A belt conveyor hangs between two rails on four brackets, and this is the bracket. Take the centre line of the rail's underside as datum. The rail is 30 mm wide and has an M8 thread there. The conveyor's vertical side face lies 16 mm inboard, and its profile slot, which takes an M8 screw, runs 86 mm below. One bracket carries 150 N downwards and up to 150 N along the rail. We'll need 1,200 a year, for indoor use.

An inverted L does this with one bend: a foot under the rail and a leg flat against the conveyor. It is laser cut from 4 mm S235 sheet, bent and powder coated.

The load acts 16 mm from the foot's screw, so the moment is 150 × 16 = 2,400 N mm. With a width of 40 mm, less the 9 mm hole, the section there has 83 mm³, which gives 29 MPa. The load along the rail bends the leg across its full width: 150 × 86 = 12,900 N mm over 1,067 mm³, or 12 MPa. One screw holds the foot against it, which should be tested.

The foot is 31 mm long and ends flush with the rail's outer edge. The bend's inside radius is 4 mm, so the flat begins 8 mm from the screw's axis, just where a 16 mm washer ends. The leg drops 108 mm, 22 mm past the slot screw. Both holes are 9 mm for M8, which gives some adjustment between rail and conveyor.

CAD program (FreeCAD, mm):

```python
"""Hanger."""

import math

import FreeCAD as App
import Part
from FreeCAD import Vector

CLEAR = 9
RAIL_W = 30
HANGER_W, HANGER_T, HANGER_DROP, HANGER_FOOT = 40, 4, 108, 31
HANGER_HOLE = 86  # below the rail
HANGER_FACE = RAIL_W / 2 - HANGER_FOOT  # the face that meets the conveyor, from the rail's axis


def at(y, z):
    """A point of the section, on the hanger's side face."""
    return Vector(-HANGER_W / 2, y, z)


# The bend's outside and inside arcs share one centre
bend = 2 * HANGER_T
bend_y, bend_z = HANGER_FACE + bend, -bend
end_y = HANGER_FACE + HANGER_FOOT
inner_y = HANGER_FACE + HANGER_T


def bend_middle(radius):
    return at(bend_y - radius * math.sqrt(0.5), bend_z + radius * math.sqrt(0.5))


section = Part.Wire([
    Part.LineSegment(at(HANGER_FACE, -HANGER_DROP), at(HANGER_FACE, bend_z)).toShape(),
    Part.Arc(at(HANGER_FACE, bend_z), bend_middle(bend), at(bend_y, 0)).toShape(),
    Part.LineSegment(at(bend_y, 0), at(end_y, 0)).toShape(),
    Part.LineSegment(at(end_y, 0), at(end_y, -HANGER_T)).toShape(),
    Part.LineSegment(at(end_y, -HANGER_T), at(bend_y, -HANGER_T)).toShape(),
    Part.Arc(at(bend_y, -HANGER_T), bend_middle(HANGER_T), at(inner_y, bend_z)).toShape(),
    Part.LineSegment(at(inner_y, bend_z), at(inner_y, -HANGER_DROP)).toShape(),
    Part.LineSegment(at(inner_y, -HANGER_DROP), at(HANGER_FACE, -HANGER_DROP)).toShape(),
])
hanger = Part.Face(section).extrude(Vector(HANGER_W, 0, 0))

conveyor_hole = Part.makeCylinder(
    CLEAR / 2, 3 * HANGER_T, Vector(0, HANGER_FACE - HANGER_T, -HANGER_HOLE), Vector(0, 1, 0)
)
rail_hole = Part.makeCylinder(CLEAR / 2, 3 * HANGER_T, Vector(0, 0, -2 * HANGER_T))
hanger = hanger.cut(conveyor_hole).cut(rail_hole)

result = hanger
Part.show(result)
```
